- The drone's side of a charging contact, one in each end of its two landing skids.
- Datum: the flat end face of a plastic skid cap, 16 mm across.
- The cap has a 4.2 mm hole on its axis, 6 mm long, opening into the hollow skid, where the charging lead, 2.2 mm across its insulation, is joined on.
- A docking jaw closes on the skid end and stops 2 mm in front of the datum, pressing with about 70 N.
- In the jaw is a sprung, ball-nosed pin, 3 mm across, in a 5 mm hole that is open at the jaw's face. The flat of that face ends 4 mm above the pin's axis. Free, it stands 1.5 mm out of the jaw. It arrives sideways as well as endways, from any direction.
- Current: 10 A for about an hour.
- Rain, dust and hundreds of dockings a year.
- 160 pieces a year.

The difficulty is the pin that arrives sideways: a square edge would catch it. So the head is a flat cone. Its face is 10 mm across and it widens to 16 mm over 1.7 mm, a slope of about 30°. That slope is taller than the 1.5 mm by which the free pin stands out, so the pin always meets the cone, is pushed in, and wipes the surface clean as it slides to the face.

The head is 2 mm high, which fills the gap to the jaw, so the face also takes the clamping force: the pin's hole and the upper end of the jaw's flat leave 55 mm² of the 10 mm face bearing, and 70 N on that is 1.3 MPa. At 16 mm it covers the cap's end and keeps the plastic from wear.

The stem is 4 mm across and 9 mm long. It is glued into the 6 mm hole and stands 3 mm into the skid for the lead. A plain end would give the lead no hold: a lead soldered to its side won't pass the 4.2 mm hole, which leaves 0.1 mm round the stem, and soldering in place would melt the cap. So the stem's end has a solder cup, 2 mm across and 5 mm deep; the lead is soldered in before the button is glued. 10 A through 12.6 mm², or 9.4 mm² round the cup, is a light load.

Brass turns easily and conducts well. Gold plating over a layer of nickel keeps the contact from tarnishing in the rain; straight on brass, copper and zinc would work through the gold.

CAD program (build123d, mm):

```python
"""Contact button. Its outer face lies on z = 0 and its stem points up; the cap's end face, the brief's datum, is at z = 2."""

from build123d import *

BUTTON_D, BUTTON_FACE, BUTTON_H, BUTTON_STEM, BUTTON_STEM_L = 16, 10, 2, 4, 9  # charging contact in each end of a skid
BUTTON_TOP = BUTTON_H + BUTTON_STEM_L
CUP_D, CUP_DEPTH = 2, 5  # solder cup for the lead, in the stem's end


def turned(profile):
    """Revolves a list of (radius, z) about Z."""
    with BuildSketch(Plane.XZ) as half:
        Polygon(*profile, align=None)
    revolve(half.sketch, Axis.Z)


def barrel(d, length, bevel=0.5):
    """The outline of a plain turned piece, from its free end at z = length back to z = 0."""
    return [(d / 2 - bevel, length), (d / 2, length - bevel), (d / 2, bevel), (d / 2 - bevel, 0)]


def spun(outline):
    """Closes an outline to the axis and revolves it."""
    turned([(0, outline[0][1]), *outline, (0, outline[-1][1])])


BUTTON_OUTLINE = [(CUP_D / 2, BUTTON_TOP - CUP_DEPTH), (CUP_D / 2, BUTTON_TOP), *barrel(BUTTON_STEM, BUTTON_TOP, 0.3)[:2], (BUTTON_STEM / 2, BUTTON_H), (BUTTON_D / 2, BUTTON_H), (BUTTON_D / 2, BUTTON_H - 0.3), (BUTTON_FACE / 2, 0)]

with BuildPart() as button:
    spun(BUTTON_OUTLINE)

result = button.part
```
